This part carries a breaker's plastic handle and rocks between two side plates 24 mm apart. Datum: pivot axis. The axes turn with the part: z along the handle, x toward ON.

- Pivots: a 4 mm stud each side, reaching 1.3 mm in from the plate.
- Handle: sits 34 mm above the pivot; a 2.2 mm countersunk screw enters it from below at x = 1.5.
- Two springs, 7.5 mm across, 1.5 mm wire, centred 6.75 mm each side of middle. Their eyes hook over a 2.5 mm cross pin lying at x = -3, 35.25 mm up, and pull 95 N each.
- A pressed-in 3 mm hardened pin at (-11.5, 25.5) resets the mechanism.
- At ON it stops against a 6 mm pin at (9.6, 25.2) and must clear a 5.2 mm sleeve at (9.6, 13.4).

Someone may push 120 N at 58.7 mm above the pivot. 100,000 a year.

The springs fill 21 mm of the 24 mm between the plates, so each side has 1.5 mm for metal and play. A U bent from 1.2 mm S355 strip fits: 23.8 mm outside, 21.4 mm inside. A progressive die makes it, and zinc protects it. The reset pin's two seats are reamed in line after bending, because bending would spoil their alignment.

The flat top carries the handle. Two slots, 8.4 x 2 mm, let the spring eyes through to the cross pin, which simply lies across them. A countersunk hole takes the handle's screw from below.

Each leg's front edge is flat where it meets the stop pin. Lower down it tapers back and clears the sleeve by 1.3 mm. At the stop, a 120 N push bends the legs with 120 x (58.7 - 25.2) = 4.0 N·m. They are 21.9 mm wide there, and the stress is about 29 MPa even with the reset hole.

CAD program (build123d, mm):

```python
"""Handle yoke."""

from math import cos, radians, sin
from build123d import *

PITCH = 30
BOTH = (-1, 1)
PIVOT = (0, 28.5)
ON = 14.5
STOP = (15.6, 50.5)
SPRING_Y = 6.75
ANCHOR_X = -3
YOKE_HALF, YOKE_T, YOKE_R, YOKE_TOP, YOKE_X, RESET_PIN = 10.7, 1.2, 1, 34, (-11, 7.5), (-11.5, 25.5)
PIN_D = 4
TAIL_D = 3
STOP_D = 6
PLAY, TIGHT = 0.1, 0.02  # the plating and the m6 dowel add up to 0.02 to a press fit


def turn(p, angle, about=(0, 0)):
    x, z, a = p[0] - about[0], p[1] - about[1], radians(angle)
    return about[0] + x * cos(a) + z * sin(a), about[1] - x * sin(a) + z * cos(a)


def plus(p, q, k=1):
    return p[0] + k * q[0], p[1] + k * q[1]


def xyz(p, y=0):
    return p[0], y, p[1]


def at(p, angle=0, y=0):
    return Location(xyz(p, y), (0, angle, 0))


_front = turn(plus(STOP, PIVOT, -1), -ON)[0] - STOP_D / 2
YOKE_LEG = [(YOKE_X[0], 30, 1), (-15.3, 28, 3), (-15.3, 22, 3), (-3.4, -3.9, 3.5), (3.6, -3.9, 3.5), (_front, 21, 3), (_front, 27.5, 2), (YOKE_X[1], 30, 1)]
YOKE_HOLES = [(0, 0, PIN_D + PLAY), (*RESET_PIN, TAIL_D - TIGHT)]
HOOK_SLOT = (8.4, 2)  # each spring's eye comes up through the yoke to the anchor pin
SINK_X, SINK_HOLE, SINK_D = 1.5, 2.4, 3.8  # handle screw
CUT = Mode.SUBTRACT


def sketch(corners, holes=()):
    area = sum(a[0] * b[1] - a[1] * b[0] for a, b in zip(corners, [*corners[1:], corners[0]]))
    with BuildSketch() as s:
        Polygon(*[c[:2] for c in corners[::1 if area > 0 else -1]], align=None)
        for x, y, *r in corners:
            if any(r):
                fillet(s.vertices().sort_by_distance((x, y, 0))[0], r[0])
        for x, y, d in holes:
            with Locations((x, y)):
                Circle(d / 2, mode=CUT)
    return s.sketch


def across(corners, width, holes=(), y=0, mode=Mode.ADD):
    """A side view (x, z), extruded both ways from y."""
    return extrude(Plane.XZ.offset(-y) * sketch(corners, holes), width / 2, both=True, mode=mode)


def channel(half, t, r, back, tip):
    """Section of a U: the outside of its web at back, its legs reaching to tip."""
    inner = back + (t if tip > back else -t)
    return [(s * u, v, k) for s in (1, -1) for u, v, k in ((half + t, back, r + t), (half + t, tip, 0), (half, tip, 0), (half, inner, r))[::s]]


with BuildPart() as p:
    extrude(Plane.YZ * sketch(channel(YOKE_HALF, YOKE_T, YOKE_R, YOKE_TOP, -5)), 20, both=True)
    across([(YOKE_X[0], YOKE_TOP + 1), *YOKE_LEG, (YOKE_X[1], YOKE_TOP + 1)], PITCH, YOKE_HOLES, mode=Mode.INTERSECT)
    with BuildSketch(Plane.XY.offset(YOKE_TOP)):
        with Locations(*[(ANCHOR_X, s * SPRING_Y) for s in BOTH]):
            SlotOverall(*HOOK_SLOT)
    extrude(amount=-YOKE_T, mode=CUT)
    with Locations(at((SINK_X, YOKE_TOP - YOKE_T), 180)):
        CounterSinkHole(SINK_HOLE / 2, SINK_D / 2, 2 * YOKE_T, 90)

result = p.part
```
